- Joins a threaded front guard to a motor, and carries the start switch of a mains hand tool.
- Datum: housing mouth, z = 0, rearward positive; x toward the button. Housing bore 46.3 mm at the mouth, narrowing rearward by 1 degree a side.
- Motor face at z = 18: nose 14 mm across and 4 mm long; three M2.5 holes at radius 18.7, at 36, 156 and 276 degrees.
- Guard: M32 × 1.5 internal thread, 10 mm deep, seating at z = −9.
- Spinning through the middle: a 10.95 mm hub, a 25 mm ring from z = −17 to −11.6 at full travel, and a circlip that ends at z = −4.3. Dust comes from the front.
- Microswitch: 12.8 × 6.5 × 5.8 mm, front side at z = 8.1, 2 mm holes at x = 13.7, y = 1.75 and −4.75. Its tags are live; the thumb may push it inward with 50 N.
- The switch's leads run rearward over the motor's flat, at x = 18. The housing has air inlets in its underside, from z = 5.5 to 16.5.
- A 3 mm pin passes to the shaft at z = 11, 235 degrees.
- The guard's nose, 58 mm ahead of its seat, may be knocked with 100 N.
- Yearly need: 5,000.

PA6 gives a tough thread and can be heat-staked; the V0 grade is for the live switch. The collar is injection moulded, with split jaws for the thread.

- The M32 spigot is hollow, 28 mm inside, so the 25 mm ring turns with over 1.3 mm to spare. The knock puts 100 × 58 = 5,800 N mm on it, about 8 MPa at the thread's root.
- The cup's floor closes to 12 mm round the hub. The 0.5 mm gap limits the dust that gets past.
- A tube centres the collar on the motor's nose, and three pillars stand on its face. The screw recesses lie under the jaws, so they are counterbored afterwards.
- Two 1.9 mm pegs take the switch and are staked to 3.2 mm heads. Two ribs carry the thumb's push to the tube.
- Walls round the switch screen its tags from the air inlets and stray wires. They don't seal out dust: 0.5 to 0.6 mm stays open along the housing's bore, and the rear is open where the leads pass over the motor's flat. Copper dust could bridge the tags or start the tool, so they must be covered with polyamide hot-melt once the leads are soldered, before the motor goes on. Silicone could foul the switch's contacts.
- The pin's hole is drilled.

The part in build123d (millimetres):

```python
"""Collar. The pegs are heat-staked over the switch"""

from math import cos, radians, sin, tan
from build123d import *

DRAFT = 0.6
ROOT = 0.6
BAND_R = 25.7
LOCK_D, LOCK_Z, LOCK_ANGLE = 3.2, 11, 235  # for a 3 mm pin that holds the spindle
MOTOR_FACE = 18
NOSE_R = 7
NOSE_L = 4
COLLAR_R, COLLAR_FACE, COLLAR_END = 23, -9, 2.5
GUARD_THREAD = 32
THREAD_L = 8.5
CUP_R, CUP_FLOOR, COLLAR_WALL = 14, -3.5, 2
SCREW_CIRCLE, SCREW_ANGLE, SCREW_SEAT, RECESS_D = 18.7, 36, -1, 5.3
BUTTON_Z = 11
PLUNGER_TOP = 19.5
PLUNGER_TRAVEL = 0.8
SWITCH_H = 6.5
SWITCH_T = 5.8
SWITCH_Y = -1.5
SWITCH_TAGS = 10.2
SWITCH_TOP = PLUNGER_TOP - PLUNGER_TRAVEL
SWITCH_BASE, SWITCH_SEAT = SWITCH_TOP - SWITCH_H, BUTTON_Z - SWITCH_T / 2
SWITCH_RIB, POCKET_W, PEG_D, PEG_HEAD = 1.4, 23, 1.9, (3.2, 1)
SWITCH_PEGS = [(SWITCH_TOP - 5, SWITCH_Y + side * 3.25) for side in (-1, 1)]
HUB_D = 11
UP = (Align.CENTER, Align.CENTER, Align.MIN)


def lean(length, angle=DRAFT):
    return length * tan(radians(angle))


def polar(r, angle):
    return r * cos(radians(angle)), r * sin(radians(angle))


def turned(points, rounds=None):
    """A solid of revolution about Z from (radius, z) corners; rounds: {corner's index: radius}."""
    with BuildPart(mode=Mode.PRIVATE) as body:
        with BuildSketch(Plane.XZ) as section:
            Polygon(*points, align=None)
            for corner, radius in (rounds or {}).items():
                fillet(section.vertices().sort_by_distance(points[corner])[0], radius)
        revolve(axis=Axis.Z)
    return body.part


def peg(d, start, end, angle=DRAFT, edge=0):
    """A drafted round along Z, d across at start, narrowing toward end, where its edge may be rounded."""
    return turned([(0, start), (d / 2, start), (d / 2 - lean(abs(end - start), angle), end), (0, end)], edge and {2: edge})


def lock_hole():
    """The way of a pin into the spindle's cross hole, for changing the head"""
    with BuildPart(mode=Mode.PRIVATE) as hole:
        with Locations(Plane((0, 0, LOCK_Z), z_dir=polar(1, LOCK_ANGLE))):
            Cylinder(LOCK_D / 2, 2 * BAND_R, align=UP)
    return hole.part


def switch_pocket(bottom):
    """Walls from the collar's tube to just short of the housing's bore, which screen the live switch from air inlets and stray wires"""
    top, half, reach = MOTOR_FACE - 0.2, POCKET_W / 2, 2 * COLLAR_R
    with BuildPart(mode=Mode.PRIVATE) as walls:
        for inset, taper, mode in ((0, DRAFT, Mode.ADD), (SWITCH_RIB + 0.3, -DRAFT, Mode.SUBTRACT)):
            with BuildSketch(Plane.XY.offset(bottom)):
                Polygon((0, 0), (NOSE_R, -half), (reach, -half), (reach, half), (NOSE_R, half), align=None)
                if inset:
                    offset(amount=-inset, kind=Kind.INTERSECTION)
            extrude(amount=top - bottom, taper=taper, mode=mode)
        add(peg(2 * COLLAR_R - 0.8, bottom, top), mode=Mode.INTERSECT)
    return walls.part


def collar_blank():
    """As moulded, with the switch's pegs still plain."""
    inside, spigot_r, spigot_end = COLLAR_FACE + COLLAR_WALL, GUARD_THREAD / 2, COLLAR_FACE - THREAD_L
    floor_back, tube_end, skirt = CUP_FLOOR + COLLAR_WALL, MOTOR_FACE - 1, COLLAR_END - COLLAR_FACE
    tube_r = NOSE_R + 0.08
    with BuildPart() as collar:
        add(turned([(0, spigot_end), (spigot_r - 0.6, spigot_end), (spigot_r, spigot_end + 0.6), (spigot_r, COLLAR_FACE),
                    (COLLAR_R - lean(skirt), COLLAR_FACE), (COLLAR_R, COLLAR_END), (COLLAR_R - COLLAR_WALL + lean(skirt), COLLAR_END),
                    (COLLAR_R - COLLAR_WALL, inside), (spigot_r, inside), (spigot_r - lean(floor_back - inside), floor_back), (0, floor_back)],
                   {4: 0.8, 7: ROOT, 8: ROOT}))
        # a tube centres the collar on the motor's nose
        add(peg(2 * (tube_r + 1.5), floor_back, tube_end))
        # two ribs brace the switch's posts and carry the thumb's force from its base to the tube
        for reach, top in ((SWITCH_PEGS[0][0], SWITCH_SEAT), (SWITCH_BASE, SWITCH_SEAT + SWITCH_T)):
            with BuildSketch(Plane.XY.offset(floor_back)):
                with Locations((0, SWITCH_Y)), GridLocations(0, SWITCH_TAGS / 2, 1, 2):
                    Rectangle(reach, SWITCH_RIB, align=(Align.MIN, Align.CENTER))
            extrude(amount=top - floor_back, taper=DRAFT)
        add(switch_pocket(inside))
        add(peg(2 * tube_r + 2 * lean(NOSE_L), MOTOR_FACE, floor_back), mode=Mode.SUBTRACT)
        # three pillars stand on the motor's face
        with PolarLocations(SCREW_CIRCLE, 3, SCREW_ANGLE):
            add(peg(RECESS_D + 3, inside, SCREW_SEAT + COLLAR_WALL))
            add(peg(6.4, inside, MOTOR_FACE))
            add(peg(3.2, MOTOR_FACE, COLLAR_FACE), mode=Mode.SUBTRACT)
        # pegs for the microswitch
        with Locations(*SWITCH_PEGS):
            add(peg(3.2, inside, SWITCH_SEAT))
            add(peg(PEG_D, SWITCH_SEAT, SWITCH_SEAT + SWITCH_T + PEG_HEAD[1] * (PEG_HEAD[0] / PEG_D) ** 2, 0))
        # room for the cone ring and its spring, and a narrow dust gap round the hub
        add(peg(2 * CUP_R, spigot_end, CUP_FLOOR, edge=ROOT), mode=Mode.SUBTRACT)
        add(peg(HUB_D + 1, CUP_FLOOR, floor_back, 0), mode=Mode.SUBTRACT)
    return collar.part


def collar_drilled():
    with BuildPart(mode=Mode.PRIVATE) as collar:
        add(collar_blank())
        with PolarLocations(SCREW_CIRCLE, 3, SCREW_ANGLE):
            add(peg(RECESS_D, COLLAR_FACE, SCREW_SEAT, 0), mode=Mode.SUBTRACT)
        add(lock_hole(), mode=Mode.SUBTRACT)
    return collar.part


with BuildPart() as collar:
    add(collar_drilled())
    with Locations(*[(*xy, SWITCH_SEAT + SWITCH_T) for xy in SWITCH_PEGS]):
        Cylinder(PEG_D, SWITCH_T, align=UP, mode=Mode.SUBTRACT)
        Cylinder(PEG_HEAD[0] / 2, PEG_HEAD[1], align=UP)

result = collar.part
```
